- Holds the drive end of a horizontal vacuum interrupter, carries its current to a copper rod, and guides the closing linkage.
- Datum: the interrupter's axis and the support's inner face.
- Rod: 22 mm thick, centre line 21 mm outside the datum face. It crosses 81 mm above the axis, leaning 10° left as seen from outside. Its 64 × 34 mm clamp has two M8 bolts, 36 mm apart.
- Inner face: four M10 pillars at ±32 and ±51 mm; a 40 × 26 mm link pad 38 mm below the axis, with two M8 bolts 20 mm apart.
- Two 5 mm cranks, 18 mm apart, swing on a 10 × 86 mm pin, 34 mm above the axis and 10 mm from the datum face.
- They push a round trunnion, 29 mm across and 17 mm wide, 14 mm along the axis. It needs guiding above and below.
- Load: 2,100 N on the trunnion; 630 A at 12 kV, in plain air.
- 600 a year, plus 600 each with the rod upright and leaning right.

Current must pass a moving linkage in the middle of this plate. I cut a window 36 mm wide, and the current runs up the two legs beside it. Where the pin's bore crosses them they still have about 490 mm²: 630 / 490 = 1.3 A/mm².

A lug, 17 mm wide, hangs in the window between the cranks. It supports the pin at its middle, so the pin is hardly bent. The lug's underside and the window's floor lie 29.1 mm apart and guide the trunnion with 0.1 mm of play, which keeps side load off the interrupter's stem. Bosses at both sides lengthen the bore to 94 mm, so the 86 mm pin ends inside the metal.

The piece is gravity die-cast in brass, 20 mm thick, with a rim rounded to 3 mm against the field. All three rod angles share one die. Only the bed and its two M8 holes are milled at 10° here. The pin's bore is reamed, and silver protects the current joints.

CAD program (CadQuery, mm):

```python
"""Right moving support. It lies on its inner face, at z = 0: y points up, and z runs outward along the interrupter's axis."""

from math import acos, cos, degrees, radians, sin, tan
import cadquery as cq


def polar(radius, angle, centre=(0, 0)):
    return centre[0] + radius * cos(radians(angle)), centre[1] + radius * sin(radians(angle))


CLEAR = {3: 3.4, 4: 4.5, 5: 5.5, 6: 6.6, 8: 9, 10: 11, 12: 13.5, 20: 21}  # ISO 273 clearance holes
PIN_D = 10
CAST_DRAFT = 2
CAST_FILLET = 2
SLIP = 0.1
LEAN = 10
ROD_D = 22
SUPPORT_T = 20
SUPPORT_WEB = 10
SUPPORT_RIM = 5.5
PAD_D = 21
POST_X = 32
POST_Z = 51
LIVE_EDGE = 3  # radius on the edges of live metal
CLAMP_W = 64
CLAMP_H = 34
CLAMP_R = 10
CLAMP_Z = 81
CLAMP_SCREWS = 36
CLAMP_GAP = 1
LINK_Z = -38
LINK_SCREWS = 20
CRANK_Z = 34
CRANK_PIVOT_L = 86
PIVOT_BOSS = 17
PIVOT_BOSS_L = 94
WINDOW_W = 36
TRUNNION_D = 29
TRUNNION_W = 17


def corners(wide, high):
    return [(a * wide / 2, b * high / 2) for b in (-1, 1) for a in (-1, 1)]


POST_HOLES = corners(2 * POST_X, 2 * POST_Z)


def lean(height, angle=CAST_DRAFT):
    """What a drafted wall gives way over its height."""
    return height * tan(radians(angle))


def mirrored(half):
    """The points of an outline's right half, followed by those of its left."""
    return half + [(-x, y) for x, y in half[::-1]]


HEAD_TOP = CLAMP_Z + CLAMP_H / 2
BED_ENDS = (-CLAMP_H / 2, CLAMP_H / 2 + ROD_D)
LINK_HOLES = [(s * LINK_SCREWS / 2, LINK_Z) for s in (-1, 1)]


def clamp_holes(tilt):
    return [polar(s * CLAMP_SCREWS / 2, tilt, (0, CLAMP_Z)) for s in (-1, 1)]


def support_outline(rim, z):
    """A waisted plate with two bars for the posts and a head for the rod, so much larger all round."""
    waist = 18
    side, end = CLAMP_W / 2 + rim, PAD_D / 2 + rim
    waist_x = CLAMP_W / 2 + waist
    angle = degrees(acos((waist_x - POST_X) / (PAD_D / 2 + waist)))
    rise = (PAD_D / 2 + waist) * sin(radians(angle))
    low, high = (POST_X, -POST_Z), (POST_X, POST_Z)
    corner = (CLAMP_W / 2 - CLAMP_R, HEAD_TOP - CLAMP_R)

    # runs of arcs, each through start, middle, end, middle, end...; straight lines join the runs
    runs = [
        [
            (POST_X, -POST_Z - end),
            (POST_X + end, -POST_Z),
            polar(end, angle, low),
            polar(waist - rim, 180 + angle / 2, (waist_x, -POST_Z + rise)),
            (side, -POST_Z + rise),
        ],
        [
            (side, POST_Z - rise),
            polar(waist - rim, 180 - angle / 2, (waist_x, POST_Z - rise)),
            polar(end, -angle, high),
            (POST_X + end, POST_Z),
            polar(end, angle, high),
            polar(waist - rim, 180 + angle / 2, (waist_x, POST_Z + rise)),
            (side, POST_Z + rise),
        ],
        [
            (side, corner[1]),
            polar(CLAMP_R + rim, 45, corner),
            (corner[0], HEAD_TOP + rim),
        ],
    ]
    runs += [[(-x, y) for x, y in run[::-1]] for run in runs[::-1]]

    sketch = cq.Workplane("XY", origin=(0, 0, z)).moveTo(*runs[-1][-1])
    for run in runs:
        sketch = sketch.lineTo(*run[0])
        for middle, stop in zip(run[1::2], run[2::2]):
            sketch = sketch.threePointArc(middle, stop)
    return sketch.close()


def support_casting(middle, stock):
    """A web with rounded edges, and the same pads on both sides of the parting at z = middle. Stock lies on the pads."""
    web = (
        support_outline(SUPPORT_RIM, middle)
        .extrude(SUPPORT_WEB / 2, taper=CAST_DRAFT)
        .faces(">Z")
        .edges()
        .fillet(LIVE_EDGE)
    )
    pads = support_outline(0, middle + SUPPORT_WEB / 2).extrude(
        (SUPPORT_T - SUPPORT_WEB) / 2 + stock, taper=CAST_DRAFT
    )
    casting = web.union(pads)
    floor = casting.faces("+Z").faces("<Z").val()
    casting = casting.newObject([edge for wire in floor.innerWires() for edge in wire.Edges()]).fillet(CAST_FILLET)
    return casting.mirror("XY", (0, 0, middle), union=True)


def rod_groove(z, start, end):
    """The rod's bed along y, with a round run-out before start."""
    radius = ROD_D / 2
    return (
        cq.Workplane("XY", origin=(0, 0, z))
        .moveTo(0, start - radius)
        .threePointArc(polar(radius, -45, (0, start)), (radius, start))
        .lineTo(radius, end)
        .threePointArc(polar(radius, 45, (0, end)), (0, end + radius))
        .close()
        .revolve(360, (0, 0, 0), (0, 1, 0))
    )


def moving_casting(stock=0):
    end, radius = PIVOT_BOSS_L / 2, PIVOT_BOSS / 2
    points = mirrored([(end, CRANK_Z), (end - lean(radius, 5), CRANK_Z + radius)])
    profile = cq.Sketch().polygon(points + points[:1]).vertices(">Y").fillet(CAST_FILLET)
    boss = (
        cq.Workplane("XY", origin=(0, 0, SUPPORT_T / 2))
        .placeSketch(profile)
        .revolve(360, (0, CRANK_Z, 0), (1, CRANK_Z, 0))
    )
    return support_casting(SUPPORT_T / 2, stock).union(boss)


def crank_window():
    """Its floor and the lug's underside guide the trunnion as a crosshead, so that no side load reaches the interrupter's stem."""
    side, lug, top, slide = WINDOW_W / 2, TRUNNION_W / 2, CRANK_Z + 24, (TRUNNION_D + SLIP) / 2
    return (
        cq.Workplane("XY")
        .polyline(mirrored([(side, -slide), (side, top), (lug, top), (lug, slide)]))
        .close()
        .extrude(SUPPORT_T)
        .edges("|Z")
        .edges("not (<Y or >Y)")
        .fillet(1.5)
        .edges("|Z")
        .edges("<Y or >Y")
        .fillet(4.5)
    )


tilt = LEAN

# the rod leans about the middle of the support's head
groove = (
    rod_groove(SUPPORT_T + CLAMP_GAP, *BED_ENDS)
    .rotate((0, 0, 0), (0, 0, 1), tilt)
    .translate((0, CLAMP_Z, 0))
)
pivot = (
    cq.Workplane("YZ")
    .center(CRANK_Z, SUPPORT_T / 2)
    .circle(PIN_D / 2)
    .extrude(CRANK_PIVOT_L, both=True)
)

support = (
    moving_casting()
    .cut(crank_window())
    .cut(groove)
    .cut(pivot)
    .copyWorkplane(cq.Workplane("XY", origin=(0, 0, SUPPORT_T)))
    .pushPoints(POST_HOLES)
    .hole(CLEAR[10])
    .pushPoints(clamp_holes(tilt) + LINK_HOLES)
    .hole(8)  # tapped M8
)

result = support
```
